Your part encloses the last reducer of a robot wrist, fixes it and holds the seal of the turning tool flange. Distances run forward from the wrist's front face, on the axis.

- Reducer case: a flange 79 mm across from 0 to 8, with eight 4.5 mm holes on a 71 mm circle; then 60 mm across up to 22. The wrist has M4 threads behind the holes.
- Tool flange: 63 mm across, from 27 onward, turning at up to 600°/s.
- Shaft seal: 63 x 80 x 9 mm, its front at 38.
- A clamp ring for hoses grips your part from 33 to its front end, on 87 mm diameter.

The drive's peaks are 44 N m about the axis and 96 N m across it. The joint to the wrist must be IP67, and a 4 mm gauge hole is needed on top at 12. 800 a year.

One ring can do all of it if the screws that hold the reducer also hold the ring. I turn it from 6061-T6, 87 mm outside and up to 38 mm from the wrist, and anodise it black.

Inside, the bores follow the neighbours: 79.4 mm over the reducer's flange, 60 round its nose, 66 to clear the tool flange and 80 for the seal. Eight M4 x 30 screws pass through collar and flange into the wrist. For 44 N m each needs 44 / (8 × 0.0355 × 0.15) = 1.0 kN. The 96 N m across the axis add up to 2 × 96 / (8 × 0.0355) = 0.7 kN on the screw farthest out. That makes 1.7 kN, and an M4 of class 8.8 gives about 4 kN.

The collar stops 0.2 mm short of the wrist, so the clamping force goes through the reducer's flange and not past it. A 1.5 mm O-ring in a step at the rear closes that gap. The screw heads are sunk into the floor of the seal's pocket. The seal covers them, so they are no way in for water, but it has to come out before the reducer can.

CAD program (CadQuery, mm):

```python
"""Wrist collar.

The finished part's z runs forward from the wrist's front face, and its y points up. In the code, places along X count
from the wrist's centre, 66 behind that face, and Z points up.
"""

import math
import cadquery as cq

CORD, CORD_STEP = 1.5, (2, 1.15)  # O-rings, and the width and depth of the step that they lie in
CLEARANCE = {3: 3.4, 4: 4.5, 5: 5.5, 6: 6.6, 8: 9, 10: 11, 12: 13.5, 16: 18}
COUNTERBORE = {3: 6.5, 4: 8, 5: 10, 6: 11, 8: 15, 10: 18, 12: 20, 16: 32}

UNIT_OD, UNIT_BODY, UNIT_FLANGE, UNIT_OUT_Z = 79, 60, 8, 34
J6_SEAT, J6_SEAL, COLLAR_D, COLLAR_L = 66, (63, 80, 9), 87, 38
SCREW_D, SCREW_PCD, SCREW_COUNT, SCREW_SEAT, SCREW_SUNK = 4, 71, 8, 21, 8
FLANGE_SKIRT = 7
TOOL_SPIGOT = 63
ZERO_D, ZERO_DEPTH, ZERO_POINT = 4, 5, 118
J6_ZERO = 78  # the first hole's place along the axis

START, EDGE = 0.2, 0.3
MOUTH_D = UNIT_OD + 1

outer = COLLAR_D / 2
step = MOUTH_D / 2 + CORD_STEP[0]
mouth = MOUTH_D / 2 - 0.3
body = UNIT_BODY / 2
spigot = (TOOL_SPIGOT + 3) / 2
seal = J6_SEAL[1] / 2
body_end = UNIT_OUT_Z - FLANGE_SKIRT - 1
seal_floor = COLLAR_L - J6_SEAL[2]

# The half section, with the outer corners chamfered
collar = (
    cq.Workplane("XZ")
    .polyline(
        [
            (outer - EDGE, START),
            (outer, START + EDGE),
            (outer, COLLAR_L - EDGE),
            (outer - EDGE, COLLAR_L),
            (seal + EDGE, COLLAR_L),
            (seal, COLLAR_L - EDGE),
            (seal, seal_floor),
            (spigot + EDGE, seal_floor),
            (spigot, seal_floor - EDGE),
            (spigot, body_end),
            (body + EDGE, body_end),
            (body, body_end - EDGE),
            (body, UNIT_FLANGE + EDGE),
            (body + EDGE, UNIT_FLANGE),
            (mouth, UNIT_FLANGE),
            (mouth, CORD_STEP[1] + EDGE),
            (mouth + EDGE, CORD_STEP[1]),
            (step, CORD_STEP[1]),
            (step, START + EDGE),
            (step + EDGE, START),
        ]
    )
    .close()
    .revolve(360, (0, 0), (0, 1))
)

# J6 case screws
screw_top = SCREW_SEAT + SCREW_SUNK
collar = (
    collar.copyWorkplane(cq.Workplane("XY", origin=(0, 0, screw_top)))
    .polarArray(SCREW_PCD / 2, 180 / SCREW_COUNT, 360, SCREW_COUNT)
    .cboreHole(CLEARANCE[SCREW_D], COUNTERBORE[SCREW_D], SCREW_SUNK, screw_top)
)

# Zero hole
tip = ZERO_D / 2 / math.tan(math.radians(ZERO_POINT / 2))
zero_hole = (
    cq.Workplane("XY", origin=(0, 0, J6_ZERO - J6_SEAT))
    .polyline(
        [
            (0, outer - ZERO_DEPTH - tip),
            (ZERO_D / 2, outer - ZERO_DEPTH),
            (ZERO_D / 2, outer),
            (0, outer),
        ]
    )
    .close()
    .revolve(360, (0, 0), (0, 1))
)

result = collar.cut(zero_hole)
```
